- The axle on which the crossed legs of a folding chair open and close, through about 93°.
- Distances are from the chair's middle, the same on both sides.
- Inner legs, from 171 to 193 mm: they turn on the axle, in 22 mm bores.
- Outer legs, from 195 to 217 mm: fixed to the axle, in 19 mm bores.
- A loose washer, 1 mm thick with a 22 mm bore, sits in each gap between the legs.
- With the seat loaded at its front edge, inner and outer leg push in opposite directions with 1,270 N on each side.
- Separately, a foot may press on the middle with 300 N.
- Moisture changes must not seize it. Other members hold the inner legs apart.
- 300 a year.

Since other members space the inner legs, this axle needs no shoulders for them and can be one plain cylinder between the outer legs. It is turned from oak at 21.5 mm, which leaves 0.5 mm of play in the 22 mm bores. Five points of moisture would swell it by about 0.3 mm, so it still turns.

The opposed forces act 24 mm apart and bend it with 1,270 × 24 = 30 Nm, or 31 MPa. A foot on the middle gives 300 × 412 / 4 = 31 Nm, or 32 MPa. Both are about a third of what clear oak bears.

At 195 mm from the middle the diameter steps down to 18.9 mm. That shoulder seats on the outer leg, and the tenon is glued through its full 22 mm. A rivet hole of 5.1 mm crosses each tenon, so the axle can't turn in the outer legs if the glue fails.

The model, in FreeCAD:

```python
"""Centre rung. Runs through the inner legs at its full size; the front rung and the rear rail keep them apart."""

import math

import FreeCAD as App
import Part
from FreeCAD import Vector

SIDES = (-1, 1)
STOCK, SIDE_GAP, SIDE_PLAY = 22, 2, 1
INNER_X = 182
OUTER_X = INNER_X + STOCK + SIDE_GAP
BEARING = 22
BORE = 19
RUN_PLAY, GLUE_PLAY, LEAD_IN = 0.5, 0.1, 1
RIVET_HOLE = 5.1


def pin_profile(fixed_x, bore, journal=False):
    """(x, radius) from the shoulder to the end of a tenon in the member at fixed_x; a journal turns in the member inside that one."""
    start, end, r = fixed_x - STOCK / 2, fixed_x + STOCK / 2, (bore - GLUE_PLAY) / 2
    running = [(x, (BEARING - RUN_PLAY) / 2) for x in (start - SIDE_GAP - STOCK - SIDE_PLAY, start) if journal]
    return running + [(start, r), (end - LEAD_IN, r), (end, r - LEAD_IN)]


CENTRE_RUNG_PIN = pin_profile(OUTER_X, BORE, journal=True)
pin = CENTRE_RUNG_PIN
rivet_angle = 0

end = pin[-1][0]
way = Vector(0, math.cos(math.radians(rivet_angle)), math.sin(math.radians(rivet_angle)))

outline = [(-end, 0), (end, 0), *pin[:0:-1], *[(-x, r) for x, r in pin[1:]], (-end, 0)]
profile = Part.Face(Part.makePolygon([Vector(x, r, 0) for x, r in outline]))
core = profile.revolve(Vector(0, 0, 0), Vector(1, 0, 0), 360)

rivet_holes = [
    Part.makeCylinder(RIVET_HOLE / 2, BEARING, Vector(side * (end - STOCK / 2), 0, 0), direction)
    for side in SIDES
    for direction in (way, way * -1)
]

result = core.cut(rivet_holes)
Part.show(result)
```
